**Job:** enclose a roller chain where it crosses a rider's footwell, on all four sides. Two of these pieces form one enclosure.

**Datum:** x from the chain's middle plane, y forward from the machine's rear panel, z from the ground.

- The chain runs along y, 15 mm wide, between z 565 and 655. Allow 10 mm for whip below and at the sides, and more above, where the slack run moves.
- Cover from y 1,010 to the cross tube at y 1,275 to 1,325. The tube's underside, at z 690, is the only support.
- A gearbox wall stands at x = 25 up to y 1,115.
- The support can only be reached with tools from below.
- It carries no load beyond a knock from a boot.
- Wet boots and soil. 120 pieces a year, ideally all alike.

A closed duct can't be folded in one piece on a press brake, so the two pieces are identical channels that meet in the chain's plane. Each is 2 mm DC01, laser-cut with two folds, 137 mm high and 320 mm long.

Each half reaches x = 22, leaving 3 mm to the gearbox. Its inner face at x = 20 clears the chain by 12.5 mm. The floor's inside at z 555 leaves 10 mm below, and there are 33 mm above for the slack run.

The top flange screws up against the cross tube with two M6 screws. Matching slots, 11.5 mm wide, in the floor let screws and key pass from below, but only while the chain is out: at x = 8 a screw's head, 10.5 mm across, would overlap it by almost 5 mm. So both halves go up before the chain is led through, and the chain is opened and drawn out before they come down. Holes and slots are repeated at both ends, so a half turned end for end fits the other side and one drawing covers both. The halves meet with a 0.4 mm gap, which absorbs only 0.2 mm of error in each. A top fold half a degree out moves the floor's edge by 1.2 mm, so the floors may touch, or gape by up to 2.8 mm. The 2 mm walls spring that far by hand, and the gape is too narrow for a finger.

Left open, the floor's four slots, 27.5 x 11.5 mm, would let a finger reach the chain, which runs 12 mm above them; ISO 13857 asks for 100 mm behind a slot that wide. So each half has an M4 thread in the floor at x = 13, 25 mm from either end. Once the M6 screws are tight, a steel plate 36 x 42 x 4 mm closes each pair of slots from below, on two M4 x 6 button-head screws that end flush inside and are held by threadlocker. It laps the slots by 4 mm all round and stays 7 mm clear of the gearbox. Its two holes, 26 mm apart, are 5 mm wide to allow for the halves' errors; floors that gape are pressed together by hand until the screws enter. The halves stay alike. The plates, two to a duct, are asked for as a drawing of their own.

CAD program (CadQuery, mm):

```python
"""Chain guard. One half of a shut duct, which doesn't come off the brake whole.

This is the half on +x. x and z are the brief's; y starts at the middle of the piece, which is y 1165 in the brief.
"""

import cadquery as cq

SIDES = (-1, 1)
CLEAR = {3: 3.4, 4: 4.5, 6: 6.6, 8: 9, 10: 11, 12: 13.5}  # ISO 273 medium
TUBE = 50
HIGH_Z = 715
HIGH_UNDER = HIGH_Z - TUBE / 2
SKIN = 2
CHAIN_GUARD_L = 320
CHAIN_GUARD_X = 22
CHAIN_GUARD_Z = 553
SLOT_PLATE_X = 13  # screws of the plates that close the slots

TUBE_Y = (CHAIN_GUARD_L - TUBE) / 2
SCREW_YS = [i * TUBE_Y + j * 11 for i in SIDES for j in SIDES]

x = CHAIN_GUARD_X
guard = (
    cq.Workplane("XZ")
    .polyline([
        (0.2, CHAIN_GUARD_Z),
        (x, CHAIN_GUARD_Z),
        (x, HIGH_UNDER),
        (0.2, HIGH_UNDER),
        (0.2, HIGH_UNDER - SKIN),
        (x - SKIN, HIGH_UNDER - SKIN),
        (x - SKIN, CHAIN_GUARD_Z + SKIN),
        (0.2, CHAIN_GUARD_Z + SKIN),
    ])
    .close()
    .extrude(CHAIN_GUARD_L / 2, both=True)
)
# bends: the inside radius is the sheet's thickness
guard = guard.edges("|Y").edges(">>X[-2]").fillet(SKIN)
guard = guard.edges("|Y").edges(">X").fillet(2 * SKIN)

screw_holes = (
    cq.Workplane("XY", origin=(0, 0, HIGH_UNDER - SKIN - 1))
    .pushPoints([(8, y) for y in SCREW_YS])
    .circle(CLEAR[6] / 2)
    .extrude(SKIN + 2)
)
slots = (
    cq.Workplane("XY", origin=(0, 0, CHAIN_GUARD_Z))
    .pushPoints([(0, y) for y in SCREW_YS])
    .slot2D(16 + 11.5, 11.5)  # the screws and their key pass here
    .extrude(SKIN)
)
# M4 threads, drawn at their full diameter and cut at 3.3; each lies midway between two slots
threads = (
    cq.Workplane("XY", origin=(0, 0, CHAIN_GUARD_Z - 1))
    .pushPoints([(SLOT_PLATE_X, j * TUBE_Y) for j in SIDES])
    .circle(4 / 2)
    .extrude(SKIN + 2)
)

result = guard.cut(screw_holes).cut(slots).cut(threads)
```
